We need the end piece that bolts a flexible vacuum coupling to a CF63 port; 400 a year. Take the mating face as datum. ISO 3669 fixes the front: 113.5 mm across, 17.5 mm thick, eight 8.4 mm holes on 92.2 mm, gasket recess 82.55 mm, knife tip on 77.2 mm and 0.65 mm deep, outer flank falling outward at 20°.

From behind, a 304L tube comes through the middle. It is 52.4 mm outside with a 0.8 mm wall, its shoulder bears on the back face, and it ends 1.2 mm below the datum. The joint to it must be vacuum-tight, made from the front, and leave no trapped gap on the vacuum side. Eight M8 bolts pull with 100 kN in all. Expect ultra-high vacuum inside, bakes at 250 °C and many reopenings.

The face has to seal against copper again and again, and the middle has to be fused to a thin tube. I turn it from 304L, which welds well and is harder than the gasket. Face, recess and knife edge are cut in one chucking so that they run true; the holes are drilled on a mill.

The bore is 52.5 mm, a close slip fit for the tube. A 0.8 mm wall won't fuse evenly to a thick plate, so a groove 1.4 mm wide and 0.8 mm deep leaves a 0.6 mm lip round the bore. The recess floor is 1.2 mm deep, flush with the tube's end, and the weld runs along the two edges. The fit behind it stays open to air.

The outer flank keeps its 20° to 80.55 mm, then nearly levels off for the last millimetre. That gives a 1 mm grooving tool room beside the recess wall, behind the part of the flank that seals.

CAD program (FreeCAD, mm):

```python
"""Fixed flange."""

import FreeCAD as App
import Part
from FreeCAD import Vector
from math import radians, tan

EDGE_BREAK = 0.2
FLANGE_D, FLANGE_T = 113.5, 17.5
BOLTS, BOLT_CIRCLE, BOLT_HOLE = 8, 92.2, 8.4
FIRST_HOLE = 180 / BOLTS
RECESS_D, FLOOR_DEPTH = 82.55, 1.2
KNIFE_D, KNIFE_DEPTH = 77.2, 0.65
FLANK_ANGLE, STEEP_ANGLE = 20, 70  # outside and inside the knife's tip
FLOOR_D = KNIFE_D - 2 * (FLOOR_DEPTH - KNIFE_DEPTH) / tan(radians(STEEP_ANGLE))
KNIFE = [(KNIFE_D / 2, -KNIFE_DEPTH), (FLOOR_D / 2, -FLOOR_DEPTH)]
RIM_CHAMFER = 0.5
RIM_LINE_R, RIM_LINE_DEPTH = 0.5, 0.3
FIXED_BORE, WELD_LIP, RELIEF_W, RELIEF_DEPTH = 52.5, 0.6, 1.4, 0.8  # a groove frees the weld lip round the bore
RELIEF_D = FIXED_BORE + 2 * (WELD_LIP + RELIEF_W)
FOOT_W, FOOT_DEPTH = 1, 1.35  # behind the gasket, the flank levels off one tool's width short of the wall


def flank(d):
    """The point (r, z) of the knife's outer flank at diameter d."""
    return d / 2, -KNIFE_DEPTH - (d - KNIFE_D) / 2 * tan(radians(FLANK_ANGLE))


def flange_disc(inside, bore):
    """Rim and bolt holes of a CF63 flange round an inner profile; the mating face is z = 0 and looks up."""
    section = [
        (RECESS_D / 2 + EDGE_BREAK, 0),
        (RECESS_D / 2, -EDGE_BREAK),
        *inside,
        (bore / 2, -FLANGE_T + RIM_CHAMFER),
        (bore / 2 + RIM_CHAMFER, -FLANGE_T),
        (FLANGE_D / 2 - RIM_CHAMFER, -FLANGE_T),
        (FLANGE_D / 2, -FLANGE_T + RIM_CHAMFER),
        (FLANGE_D / 2, -RIM_CHAMFER),
        (FLANGE_D / 2 - RIM_CHAMFER, 0),
    ]
    wire = Part.makePolygon([Vector(r, 0, z) for r, z in section + section[:1]])
    disc = Part.Face(wire).revolve(Vector(0, 0, 0), Vector(0, 0, 1), 360)

    rim_line = Part.makeTorus(FLANGE_D / 2 + RIM_LINE_R - RIM_LINE_DEPTH, RIM_LINE_R, Vector(0, 0, -FLANGE_T / 2))
    disc = disc.cut(rim_line)

    # bolt hole, countersunk at both ends
    r = BOLT_HOLE / 2
    hole = Part.makeCylinder(r, FLANGE_T, Vector(0, 0, -FLANGE_T)).multiFuse([
        Part.makeCone(r + EDGE_BREAK, r, EDGE_BREAK, Vector(0, 0, -FLANGE_T)),
        Part.makeCone(r, r + EDGE_BREAK, EDGE_BREAK, Vector(0, 0, -EDGE_BREAK)),
    ])
    hole.translate(Vector(BOLT_CIRCLE / 2, 0, 0))
    for i in range(BOLTS):
        disc = disc.cut(hole.rotated(Vector(0, 0, 0), Vector(0, 0, 1), FIRST_HOLE + i * 360 / BOLTS))
    return disc


foot = [(RECESS_D / 2, -FOOT_DEPTH), flank(RECESS_D - 2 * FOOT_W)]
flange = flange_disc([*foot, *KNIFE, (FIXED_BORE / 2, -FLOOR_DEPTH)], FIXED_BORE)

relief_base = Vector(0, 0, -FLOOR_DEPTH - RELIEF_DEPTH)
relief = Part.makeCylinder(RELIEF_D / 2, RELIEF_DEPTH, relief_base).cut(
    Part.makeCylinder(RELIEF_D / 2 - RELIEF_W, RELIEF_DEPTH, relief_base)
)

result = flange.cut(relief).removeSplitter()
Part.show(result)
```
